- Job: stiffens the rubber foot of a child's walking brace and joins it to the strut.
- Datum: the strut's axis, at the plate's top face; x runs across, y fore and aft.
- Above: the flat end of a 25 mm collar, with an M6 thread on the axis for a screw from below. Two 4 mm pins stand 3.5 mm out of it at x = ±8.5, y = 0.
- Around: a rubber sole, 58 by 72 mm, is cured round the plate and must not pull off. Leave at least 4 mm of rubber at every edge.
- Load: 825 N at each running step, which may land on the heel, the toe or one corner; also 15 N m of twist about the axis.
- Wet floors, daily use.
- 200 a year.

The corner step sets the thickness. I choose a plate of 46 by 60 mm with 6 mm corner radii. Its corner lies 35 mm from the axis, 23 mm outside the collar, so 825 N bends it with about 19 N m. If only a strip as wide as the collar resists, 5 mm of 6061-T6 sees 181 MPa. At 4 mm it would be about 280 MPa, and the plate would yield.

The blank is flat, so it is laser-cut, then drilled for the pins and tumbled. The screw passes through a 6.6 mm hole. The pins enter 4.2 mm holes and take the twist: 15 N m over 17 mm is 882 N each. They lie on the cross axis, away from the lines where heel and toe bend the plate.

Four 6 mm holes at x = ±14, y = ±21 let the rubber run through, so it is keyed as well as bonded.

CAD program (CadQuery, mm):

```python
"""Foot plate. Its origin is on the strut's axis at the underside; the brief's datum, the top face, is at z = 5."""

import cadquery as cq

CLEAR = {4: 4.5, 5: 5.5, 6: 6.6}
FOOT_PLATE_W = 46
FOOT_PLATE_L = 60
FOOT_PLATE_T = 5
FOOT_KEY_D, FOOT_KEY_X, FOOT_KEY_Y = 6, 14, 21  # holes that key the rubber
FOOT_DOWEL_HOLE = 4.2
FOOT_DOWELS = ((-8.5, 0), (8.5, 0))  # at the sides, away from where heel and toe bend the plate


def foot_plate_blank():
    return (
        cq.Sketch()
        .rect(FOOT_PLATE_W, FOOT_PLATE_L)
        .vertices()
        .fillet(FOOT_KEY_D)
        .reset()
        .circle(CLEAR[6] / 2, mode="s")
        .rarray(2 * FOOT_KEY_X, 2 * FOOT_KEY_Y, 2, 2)
        .circle(FOOT_KEY_D / 2, mode="s")
        .reset()
        .push(FOOT_DOWELS)
        .circle(FOOT_DOWEL_HOLE / 2, mode="s")
        .reset()
    )


result = cq.Workplane("XY").placeSketch(foot_plate_blank()).extrude(FOOT_PLATE_T)
```
